Wires run along the axis of a robot joint, inside a motor shaft that spins at 3,030 rpm. They need a lining that turns with the joint's output and carries its angle to an encoder at the far end. Heights count from the lining's foot.

- Foot: held in a Ø15 bore of the output flange, 4.5 deep, with a 1 mm ledge under it
- Motor shaft: Ø16.5 bore, from 5.5 to 74 mm; never to be touched
- Ball bearing 15 x 24 x 5: its inner ring sits from 86.8 to 91.8 mm and needs a stop below
- Encoder hub: Ø15.02 bore, from 91.8 to 103.3 mm, held by a set screw
- An edge grommet for a 15 mm tube goes on the far end, above the hub
- A rubber bush with a Ø11.6 bore, in the flange right below the foot, keeps the wires off the foot's inner edge
- Wires: two of Ø2.2 and two of Ø1.1, twisted by up to a turn either way

We need 2,100 a year.

The shaft's bore limits the outside. I take Ø16, which leaves 0.25 mm all round, so the tube must be straight and stiff: stainless 304 bends a third as far as aluminium would, and doesn't rust beside the wires.

It is turned, 110 mm long. The foot is Ø15.04 and presses into the flange with 0.04 mm of interference, which is enough for the small drag of bearing and encoder. At 86.8 mm the outside steps down to Ø14.99. The 0.5 mm shoulder stops the bearing, and bearing and encoder hub slide on from the free end.

The Ø12 bore leaves 2 mm of wall in the middle and 1.5 mm at the seats. The four wires fill only 9.5 of its 113 mm², so they can twist without jamming. Both ends have a small lead-in outside.

CAD program (build123d, mm):

```python
"""Large wire tube. Its foot is at z = -69, so a height from the foot is z + 69."""

from types import SimpleNamespace
from build123d import *

LARGE = SimpleNamespace(
    name="Large", r=58, mouth=-59, face=-66, flange_t=3, port=66, rim=37.5,
    cap_top=63, cap_tilt=10, cap_crown=700, cap_edge=13, post_r=50, posts=(45, 135, 225, 315),
    screw=4, screw_r=49, screw_step=30, screw_len=12, thread=10, twist=11, spigot_r=44, ring_r=56,
    # Size 25 hat-type strain wave unit
    gear_r=55, gear_face=-58, gear_step=-47, gear_back=-24, gear_screw_r=51, gear_screws=12, gear_screw_len=30,
    spline_r=42.5, teeth_r=32.5, roller_r=45, out_screw_r=38.5, out_screws=16, out_screw_len=25, out_screw_seat=-66, out_thread=8, grease_r=29,
    o_rings={"rim": (92, 1.5), "face": (67, 1.3)},
    # Motor, shafts and brake
    web=-20.5, trough=-11, stator_r=40, stator_bore_r=29, stack_low=-16, stack_top=4, poles=20, rotor_bore_r=22, bearing=(20, 32, 7), rear_bearing=(15, 24, 5),
    shaft_d=23, wave_seat_d=22, hub_seat_d=19.5, shaft_bore=16.5, tube_d=16, tube_bore=12, star_seat_d=30, clip_groove_d=28.6,
    collar_r=23, star_r=19, wave_t=0.8, wave_free=2.4, wave_newtons=400, clutch_shim=(30, 42), clip=(1.5, 3.5), arm=(3.5, 1.25, 6),
    magnet_seat_d=28, magnet_r=20, pin_r=45, pin_at=90, pin_bridge=13, tower_r=4, window=(45.5, 12, 24),
    # Encoders, board and wires
    disc_r=32, hub_r=11.5, shim=(20, 28), head_at=270, sensor_at=180, set_screw_at=213, flat=46, plug_x=40, riser_x=50.5, pad=(24, 16, 44),
    data_y=(-27.5, -22), power_y=(-5.5, 6.5), power_pitch=6, motor_y=21, motor_plug=(3, 5.7, 7), power_d=2.2, phase_d=1.8,
    signal_plugs={"Brake": (45, 112), "Sensor": (38, 200), "Signal": (37, 302)}, risers=((-0.5, 5.5), (-10, -8.5), (9, 11.5, 14)))
PILOT_H = 1.5
PRESS = 0.04
SEAT = 0.01
PLATE_Z = 17
PLATE_SHOULDER = 0.8
TUBE_BEARING_Z = PLATE_Z + PLATE_SHOULDER
TUBE_TOP = 41
TUBE_SEAT = 4.5


def outline(points, plane=Plane.XY, rounds=()):
    """A closed outline; rounds: (corner, radius)."""
    with BuildSketch(plane) as sketch:
        with BuildLine():
            Polyline(*points, close=True)
        make_face()
        for corner, radius in rounds:
            fillet(sketch.vertices().sort_by_distance((*points[corner], 0))[0], radius)
    return sketch.sketch


def section(*points, rounds=()):
    """Half of a round piece's section, as (radius, z)."""
    return outline(points, Plane.XZ, rounds)


def front_bearing_z(s):
    return s.gear_face + PILOT_H - s.bearing[2]


def tube_foot(s):
    return front_bearing_z(s) - 1 - TUBE_SEAT


def stepped(steps, lead=0.3):
    """The outline of a stepped shaft, with a lead-in on both ends."""
    points = [(d / 2, z) for d, low, high in steps for z in (low, high)]
    (r0, z0), (r1, z1) = points[0], points[-1]
    return [(r0 - lead, z0), (r0, z0 + lead), *points[1:-1], (r1, z1 - lead), (r1 - lead, z1)]


def wire_tube_steps(s):
    seat = s.rear_bearing[0]
    return [(seat + PRESS, tube_foot(s), tube_foot(s) + TUBE_SEAT + 0.5), (s.tube_d, tube_foot(s) + TUBE_SEAT + 0.5, TUBE_BEARING_Z), (seat - SEAT, TUBE_BEARING_Z, TUBE_TOP)]


points = stepped(wire_tube_steps(LARGE))
bore = LARGE.tube_bore

with BuildPart() as part:
    revolve(section(*points, (bore / 2, points[-1][1]), (bore / 2, points[0][1])), Axis.Z)

result = part.part
```
